60 a year, two per cart.

A control box rides on two drawer slides between welded hangers. The slides run freely only if each has 12.7 to 13.2 mm of width, and a painted weldment never hits that. This part fills what is left between a slide's carrier plate and its hanger.

- The gap is 3 mm by design and varies from cart to cart.
- Three M8 bolts clamp carrier and hanger together through the part. From the first bolt, the others are 90 and 320 mm along the same line.
- The two faces overlap from 40 mm before the first bolt to 350 mm after it, and from 34 mm below the bolts' line to 25 above.
- The fitter chooses it at assembly, after painting.
- Its thickness must not creep or wear.

The right thickness is known only when the frame is painted, so the shim has to be a plain piece that the fitter can have in several gauges. One laser outline, cut from different sheets, does that without any machining. The normal one is 3 mm DC01.

I make it a single strip, 370 x 50 mm, under all three bolts. Three loose washers would be cheaper, but they fall out while the carrier is held up, and they let it bend between the bolts. The strip keeps it flat, and with it the slide. It reaches 25 mm past the outer holes and stays within the overlap.

The holes are 10 mm for M8, so the strip never decides where the carrier sits. It is zinc-plated, not painted: a thin even coat keeps the gauge true and does not creep under the bolts.

CAD program (FreeCAD, mm):

```python
"""Runner shim, drawn where it stands in the cart: x runs along the cart from its middle, y up from the floor, and the first bolt is at (-2380, 530). Half of the thickness lies to each side of z = 0."""

import FreeCAD as App
import Part
from FreeCAD import Vector

RUNNER_SHIM = 3  # chosen after painting, so that each slide has 12.7 to 13.2
RUNNER_BOLT_YS = (-2380, -2290, -2060)
RUNNER_BOLT_Z = 530


def holes(shape, d, *at):
    """Holes through a plate."""
    box = shape.BoundBox
    return shape.cut([Part.makeCylinder(d / 2, box.ZLength + 2, Vector(u, v, box.ZMin - 1)) for u, v in at])


def rounded(width, length, radius, start, end, at=(0, 0)):
    corner = Vector(at[0] - width / 2, at[1] - length / 2, start)
    block = Part.makeBox(width, length, end - start, corner)
    upright = [e for e in block.Edges if e.BoundBox.ZLength > (end - start) / 2]
    return block.makeFillet(radius, upright)


first, last = RUNNER_BOLT_YS[0], RUNNER_BOLT_YS[-1]
shim = rounded(last - first + 50, 50, 5, -RUNNER_SHIM / 2, RUNNER_SHIM / 2, ((first + last) / 2, RUNNER_BOLT_Z))
shim = holes(shim, 10, *[(y, RUNNER_BOLT_Z) for y in RUNNER_BOLT_YS])

result = shim
Part.show(result)
```
